Under each rotor of a small drone stands a foot that also glows, lit from inside by a small LED board, so that the pilot can read the craft's heading. On the rotor's axis, heights in mm from the ground, the foot passes an 11.3 hole in a plate between z 15.8 and 17 and is held between that plate and the LED board, whose underside is at z 18.1; two bosses 3.4 across stand 7.5 from the axis at ±60°, inside a pod of 17.2 bore. A hard landing puts 10 N on its end, from below or from the side, and 240,000 feet are made a year.

Light has to pass through the same walls that take the landing, which points to polycarbonate, moulded in a milky grade.

The foot is a hollow cone, 10.8 across where it leaves the plate and 7 at the ground, with walls of about 1.1 and a 1.2 floor. The taper lets it draw from the mould and leaves the top open to the LED.

A sideways 10 N at the ground bends it with 10 x 15.8 = 158 N mm at the plate. The section there, 10.8 outside and 8.5 inside, sees 158 / 76 = 2 MPa, so the wall could hardly fail first.

A flange 13.6 across and 1.1 thick fills the space between plate and board, so it needs no screw of its own. It overlaps the hole's edge by 1.15. Two round notches fit the bosses with 0.2 to spare and keep the foot from turning. The lower edge has a 0.8 radius.

CAD program (FreeCAD, mm):

```python
"""Foot."""

import math

import FreeCAD as App
import Part
from FreeCAD import Vector

WALL = 1.2
ARM_SEAM = 17
ARM_UNDER = 15.8
FOOT_D, FOOT_TIP_D, FLANGE_D, FOOT_WALL = 10.8, 7, 13.6, 1.1
POD_SCREW_R = 7.5
POD_SCREW_ANGLE = 60
POD_BOSS_D = 3.4
POD_SCREWS = [(POD_SCREW_R * math.cos(math.radians(POD_SCREW_ANGLE)), way * POD_SCREW_R * math.sin(math.radians(POD_SCREW_ANGLE))) for way in (1, -1)]


def slope(angle):
    return math.tan(math.radians(angle))


def post(x, y, root, tip, d, draft):
    """An upright boss or hole, d across at its tip, that grows by the draft toward its root."""
    high = abs(tip - root)
    return Part.makeCone(d / 2 + high * slope(draft), d / 2, high, Vector(x, y, root), Vector(0, 0, tip - root))


def flange():
    disc = Part.makeCylinder(FLANGE_D / 2, FOOT_WALL, Vector(0, 0, ARM_SEAM))
    notches = [Part.makeCylinder(POD_BOSS_D / 2 + 0.2, FOOT_WALL + 2, Vector(x, y, ARM_SEAM - 1)) for x, y in POD_SCREWS]
    return disc.cut(notches)


lean = math.degrees(math.atan2((FOOT_D - FOOT_TIP_D) / 2, ARM_UNDER))
foot = post(0, 0, ARM_SEAM, 0, FOOT_TIP_D, lean)
foot = foot.makeFillet(0.8, [e for e in foot.Edges if e.CenterOfMass.z < 0.01])
foot = foot.fuse(flange()).removeSplitter()
foot = foot.cut(post(0, 0, ARM_SEAM + FOOT_WALL, WALL, FOOT_TIP_D - 2 * FOOT_WALL + 0.2, lean))

result = foot
Part.show(result)
```
